The upper end of a twin-tube damper needs a guide that centres the rod, carries the seal and closes the oil space. Zero is the end face of the inner cylinder; upward is out of the damper.

- Cylinder: 20 mm bore, 22 mm outside, to be a tight fit.
- Outer tube: 28 mm bore round the guide, sealed by a 25 × 1.5 mm O-ring. The reservoir lies between the tubes.
- Closing washer: presses down at 17.3 mm.
- Rod: 10 mm, in a bought bush 12 mm outside and 10 mm long.
- Rod seal: 20 mm outside, 7 mm high, fitted from above. It must never see damping pressure, though oil creeps past the bush.
- Rebound buffer: about 17 mm across where it meets the guide, at −4 mm, with 440 N.

Oil at 80 bar lifts the guide with 1.9 kN. Build rate is 100,000 a year.

Several bores on one axis suit pressing and sintering in steel. The spigot, bush seat, seal pocket and O-ring groove are then turned to size, and the one cross hole is drilled because a press cannot form it.

The spigot is 20.02 mm across and 4 mm long, with a lead-in, for a tight fit in the cylinder. Above it the body is 27.9 mm across and ends at 17.3 mm under the washer.

The bush sits 0.5 mm inside the lower face, clear of the buffer. Above it is a chamber 16 mm wide and 3.5 mm high, then the seal's pocket, 20 mm wide and 7.3 mm deep. A 1.5 mm hole drains the chamber into a flute, 3 mm wide and 1 mm deep, that runs down to the reservoir, so creeping oil builds no pressure under the seal.

The groove is 25.6 mm across at its floor, which squeezes the 1.5 mm O-ring to 1.2 mm, or 20%. It leaves 2.8 mm of wall to the pocket.

The model, in CadQuery:

```python
"""Rod guide. Here z = 0 is the spigot's lower face, 4 mm below the end face of the inner cylinder."""

import math
import cadquery as cq

LEAD_IN, TAPER = 0.5, 20  # plain chamfers; the angle of those that a seal or a press fit passes
CYLINDER_BORE = 20
PRESS, PRESS_LEAD = 0.02, 0.3  # interference of the cylinder's spigots, and the lead-in on each part
GUIDE_D, GUIDE_SPIGOT_H, CHAMBER_D, CHAMBER_H = 27.9, 4, 16, 3.5
GROOVE_D, GROOVE_W, GROOVE_LAND, POCKET_H = 25.6, 2.1, 1.5, 7.3  # the seal's pocket is to DIN 3760
FLUTE_W, FLUTE_DEPTH, FLUTE_L, DRAIN_D = 3, 1, 10, 1.5
GUIDE_BUSH_D = 12
GUIDE_BUSH_L = 10
GUIDE_BUSH_SUNK = 0.5
SEAL_D = 20
GUIDE_H = GUIDE_BUSH_SUNK + GUIDE_BUSH_L + CHAMBER_H + POCKET_H
DRAIN_Z = GUIDE_H - POCKET_H - CHAMBER_H / 2
GROOVE_Z = GUIDE_H - GROOVE_LAND - GROOVE_W / 2
RUN = 1 / math.tan(math.radians(TAPER))  # length of a lead-in for each mm of its depth


def lead_in(d, depth, z, way, inside=False):
    """The ring that a lead-in takes off diameter d at the end z, which faces up (way 1) or down (-1)."""
    r = d / 2
    return (
        cq.Workplane("XZ")
        .polyline([(r, z), (r + depth if inside else r - depth, z), (r, z - way * depth * RUN)])
        .close()
        .revolve(360, (0, 0, 0), (0, 1, 0))
    )


def guide_compact(stock):
    """The guide as sintered, with stock on its three fits: spigot for the cylinder, seat for the bush, pocket for the seal."""
    flute = cq.Workplane("XY", origin=(GUIDE_D / 2, 0, GUIDE_SPIGOT_H)).box(
        2 * FLUTE_DEPTH, FLUTE_W, FLUTE_L, centered=(True, True, False)
    )
    return (
        cq.Workplane("XY")
        .circle((CYLINDER_BORE + PRESS + stock) / 2)
        .extrude(GUIDE_SPIGOT_H)
        .faces(">Z")
        .workplane()
        .circle(GUIDE_D / 2)
        .extrude(GUIDE_H - GUIDE_SPIGOT_H)
        .cut(flute)  # a flute down to the reservoir
        .faces(">Z")
        .workplane()
        .hole(SEAL_D - stock, POCKET_H)
        .faces(">Z")
        .workplane()
        .hole(CHAMBER_D, POCKET_H + CHAMBER_H)
        .faces(">Z")
        .workplane()
        .hole(GUIDE_BUSH_D - stock)
    )


compact = guide_compact(stock=0)

# groove for the O-ring
groove = (
    cq.Workplane("XY", origin=(0, 0, GROOVE_Z))
    .circle(GUIDE_D)
    .circle(GROOVE_D / 2)
    .extrude(GROOVE_W / 2, both=True)
)

# drains the room under the seal
drain = cq.Workplane("YZ", origin=(0, 0, DRAIN_Z)).circle(DRAIN_D / 2).extrude(GUIDE_D / 2)

result = (
    compact
    .cut(lead_in(CYLINDER_BORE + PRESS, PRESS_LEAD, 0, -1))
    .cut(lead_in(SEAL_D, LEAD_IN, GUIDE_H, 1, inside=True))
    .cut(groove)
    .cut(drain)
)
```
